A carriage runs along a robot's beam, and an energy chain on top of the beam follows it. This part carries the chain's moving end. Datum: the middle of the carriage's backplate, its rear face and the beam's top. The backplate has two M4 threads at x ±14, 10.5 mm up. The chain's last link must rest 129.3 mm up, from 73 to 131 mm back, with its end at x 6 and M3 screws at x -3, 87 and 117 mm back. The chain's lower run lies on the beam from 73 mm back and is 21.5 mm high. A motor box fills the space from the backplate to 56 mm back, from 28.5 mm up. Four cables, up to 4.5 mm thick, must pass from the chain into the box between x -45 and -17, 41 to 96 mm up. Chain and cables load the part with less than 10 N. The yearly need is 150.

The only free way from backplate to chain leads under the motor box and up behind it. A single strip of 2 mm steel with three bends follows it: a foot on the backplate, 3.5 mm clear of the beam; a floor 4 mm under the box; an upright 10 mm behind the box and 5 mm in front of the chain's lower run; and a shelf for the last link.

Foot, floor and upright are 100 mm wide. 10 N at the shelf's middle, 102 mm back, give about 1 N m, or 15 MPa in the floor (100 x 2²/6 = 67 mm³). The shelf narrows to 46 mm and ends at x 6, where the chain begins.

A window of 28 x 54 mm with round corners takes a rubber edge and lets the cables through. Two millimetres hold too little M3 thread, so the shelf has holes for clinch nuts. The part is laser-cut, bent and powder-coated.

CAD program (FreeCAD, mm):

```python
"""Chain bracket. Steps back under the motor box and up to the chain's moving end.

x counts from the backplate's middle, y runs to the back and z up; the backplate's rear face is at y = 368, and the beam's top at z = 520.5.
"""

import math
import FreeCAD as App
import Part
from FreeCAD import Vector

UP = Vector(0, 0, 1)
RIGHT = Vector(1, 0, 0)
FRONT = Vector(0, -1, 0)
BACK = Vector(0, 1, 0)


def pm(half, about=0):
    return (about - half, about + half)


def grid(*along):
    """Every point with one of the given x, y and z."""
    xs, ys, zs = (v if isinstance(v, (tuple, list)) else (v,) for v in along)
    return [Vector(x, y, z) for x in xs for y in ys for z in zs]


CLEARANCE = {2.5: 2.9, 3: 3.4, 4: 4.5, 5: 5.5, 6: 6.6, 8: 9}
THICK_SHEET = 2
BEND_R = 1.5
CLINCH_HOLE = {3: 4.2, 4: 5.4}
X_AT = -15
RIM_Z = 24.5
COLUMN_H = 370
BEAM_H = 126
BEAM_Z = RIM_Z + COLUMN_H + BEAM_H / 2
RISER_AT = (-203, 470)
HOOD_STEP_Y = 368
HOOD_WINDOW_X = (-45, -17)
HOOD_WINDOW_Z = (562, 616)
X_CHAIN = dict(thick=20, wide=58, pitch=20, fixed=13, bend=10, moving=6, bar=8, wall=3, tab=18, foot=1.5, holes=pm(15))
X_CHAIN["radius"] = X_CHAIN["pitch"] / 2 / math.sin(math.pi / 2 / X_CHAIN["bend"])
X_CHAIN_END = 6
X_BEND = (X_AT + X_CHAIN_END + X_CHAIN["moving"] * X_CHAIN["pitch"], RISER_AT[1], BEAM_Z + BEAM_H / 2 + X_CHAIN["foot"] + X_CHAIN["thick"] / 2 + X_CHAIN["radius"])
SHELF_Z = X_BEND[2] + X_CHAIN["radius"] - X_CHAIN["thick"] / 2
CARRIER_W, CARRIER_Y, CARRIER_Z, CARRIER_SCREWS, SHELF_L = 100, 436, 543, grid(pm(14), HOOD_STEP_Y, 531), 46


def block(x, y, z):
    """A box between two values of x, of y and of z."""
    return Part.makeBox(*(abs(b - a) for a, b in (x, y, z)), Vector(min(x), min(y), min(z)))


def drill(points, way, d, depth):
    """Holes into a face that looks along way."""
    return [Part.makeCylinder(d / 2, depth, p - way * depth, way) for p in points]


def outline(corners):
    """A face through corners (a, b) or (a, b, radius)."""
    points = [Vector(c[0], c[1], 0) for c in corners]
    starts, ends, arcs = [], [], []
    for i, corner in enumerate(corners):
        p = points[i]
        radius = corner[2] if len(corner) > 2 else 0
        if not radius:
            starts.append(p)
            ends.append(p)
            arcs.append(None)
            continue
        u = (points[i - 1] - p).normalize()
        v = (points[(i + 1) % len(points)] - p).normalize()
        half_angle = u.getAngle(v) / 2
        reach = radius / math.tan(half_angle)
        middle = p + (u + v).normalize() * (radius / math.sin(half_angle) - radius)
        starts.append(p + u * reach)
        ends.append(p + v * reach)
        arcs.append(Part.Arc(starts[-1], middle, ends[-1]).toShape())
    edges = []
    for i, arc in enumerate(arcs):
        if arc:
            edges.append(arc)
        edges.append(Part.LineSegment(ends[i], starts[(i + 1) % len(starts)]).toShape())
    return Part.Face(Part.Wire(edges))


def rounded(a, b, radius=0):
    return outline([(a[0], b[0], radius), (a[1], b[0], radius), (a[1], b[1], radius), (a[0], b[1], radius)])


def beside(path, by):
    """The corners of a path, moved to its left."""
    ways = [Vector(q[0] - p[0], q[1] - p[1], 0).normalize() for p, q in zip(path, path[1:])]
    moved = []
    for p, a, b in zip(path, [ways[0], *ways], [*ways, ways[-1]]):
        mitre = Vector(-a.y - b.y, a.x + b.x, 0) * (1 / (1 + a.dot(b)))
        moved.append((p[0] + mitre.x * by, p[1] + mitre.y * by))
    return moved


def strip(path, thick, radius=BEND_R):
    """The section of a bent sheet that lies to the left of path; radius is the inside radius of its bends."""
    other_side = beside(path, thick)
    near, far = [path[0]], [other_side[0]]
    for p, q, r, other in zip(path, path[1:], path[2:], other_side[1:]):
        turns_left = (q[0] - p[0]) * (r[1] - q[1]) > (q[1] - p[1]) * (r[0] - q[0])
        near.append((*q, radius + thick * turns_left))
        far.append((*other, radius + thick * (not turns_left)))
    return outline([*near, path[-1], other_side[-1], *far[::-1]])


def prism(face, axis, span):
    """Extrudes a face in (y, z) or (x, z) between two values of x or y."""
    turn, way = {"x": (App.Rotation(Vector(1, 1, 1), 120), RIGHT), "y": (App.Rotation(Vector(1, 0, 0), 90), BACK)}[axis]
    face.Placement = App.Placement(way * min(span), turn)
    return face.extrude(way * abs(span[1] - span[0]))


def chain_screws(chain):
    """The holes of the moving end link, on its outer face, in the chain's frame."""
    x = -chain["moving"] * chain["pitch"] - chain["tab"] / 2
    return grid(x, chain["holes"], chain["radius"] - chain["thick"] / 2)


Z_UNIT = Vector(X_AT, 0, 0)
X_CHAIN_AT = Vector(*X_BEND)

half, far = CARRIER_W / 2, RISER_AT[1] + X_CHAIN["wide"] / 2
bracket = prism(strip([(HOOD_STEP_Y + THICK_SHEET, CARRIER_Z - 19), (HOOD_STEP_Y + THICK_SHEET, CARRIER_Z), (CARRIER_Y, CARRIER_Z),
                       (CARRIER_Y, SHELF_Z - THICK_SHEET), (far, SHELF_Z - THICK_SHEET)], THICK_SHEET), "x", pm(half))
for beside_shelf in ((X_CHAIN_END, CARRIER_W), (-CARRIER_W, X_CHAIN_END - SHELF_L)):
    bracket = bracket.cut(block(beside_shelf, (CARRIER_Y - 10, far + 1), (SHELF_Z - 12, SHELF_Z)))
bracket = bracket.cut(prism(rounded(HOOD_WINDOW_X, HOOD_WINDOW_Z, 5), "y", (CARRIER_Y - THICK_SHEET, CARRIER_Y)))
bracket = bracket.cut(drill(CARRIER_SCREWS, FRONT, CLEARANCE[4], THICK_SHEET))
bracket = bracket.cut(drill([X_CHAIN_AT - Z_UNIT + p for p in chain_screws(X_CHAIN)], UP, CLINCH_HOLE[3], THICK_SHEET))

result = bracket.removeSplitter()
Part.show(result)
```
